- Only bearing of a toy gun's spinning drum on a ride-on robot.
- Datum: front face of the 3 mm panel that it stands on; distances run forward.
- Spindle: journal of 15.9 mm diameter, with a shoulder at 49.1. Behind, a retaining ring 1 mm thick and 23 mm across sits with its front face at 6.
- The drum, 64 mm inside, turns round the bearing from 1 mm onward.
- Four M4 x 12 screws come through the panel from behind and reach to 9, at ±23 mm vertically and ±8 mm sideways from the axis.
- Speed 200 rpm. Children lean on the drum: 300 N downward at 91.
- No oil, because hands touch the gun; dust, 0 to 40 °C.
- 300 a year.

It must run dry, so I turn it from acetal bar, which slides on steel without oil.

The load acts well in front of the bearing, so length matters most. The body fills the 49 mm up to the spindle's shoulder. A recess of 30 mm diameter and 6.2 mm depth at the back clears the retaining ring, and 42.8 mm of 16 mm bore is left. Under 300 N the edge pressure comes to about 4.3 MPa, modest for acetal. The 0.1 mm of play lets the spindle turn freely.

The outside is 58 mm, which leaves 3 mm to the drum and makes a broad foot on the panel. Tilting on its lower edge, the bush pulls each upper screw with about 260 N. The M4 threads are 12 mm deep and the screws fill 9 mm of them, so the plastic shears at about 2.3 MPa, and no inserts are needed.

The model, in CadQuery:

```python
"""Gun bush. z runs forward from the panel's back face, so the datum, its front face, is at z = 3; x is vertical."""

import cadquery as cq


def corners_of(u, v):
    return [(u, v), (-u, v), (u, -v), (-u, -v)]


GUN_T = 3
BUSH_D, BUSH_TO, BUSH_RECESS_D, BUSH_TAPPED, BUSH_TAP_L = 58, 52, 30, corners_of(23, 8), 12
SPINDLE_D = 16
SPINDLE_PLAY = 0.1
GROOVE_W = 1.1
GROOVE_Z = 8
BUSH_RECESS_TO = GROOVE_Z + GROOVE_W + SPINDLE_PLAY

datum = cq.Workplane("XY", origin=(0, 0, GUN_T))

bush = (
    datum.circle(BUSH_D / 2).circle(SPINDLE_D / 2).extrude(BUSH_TO - GUN_T)
    .cut(datum.circle(BUSH_RECESS_D / 2).extrude(BUSH_RECESS_TO - GUN_T))
    .cut(datum.pushPoints(BUSH_TAPPED).circle(2).extrude(BUSH_TAP_L))  # M4
    .cut(datum.pushPoints(BUSH_TAPPED).circle(1.65).extrude(BUSH_TAP_L + 2))
)

result = bush
```
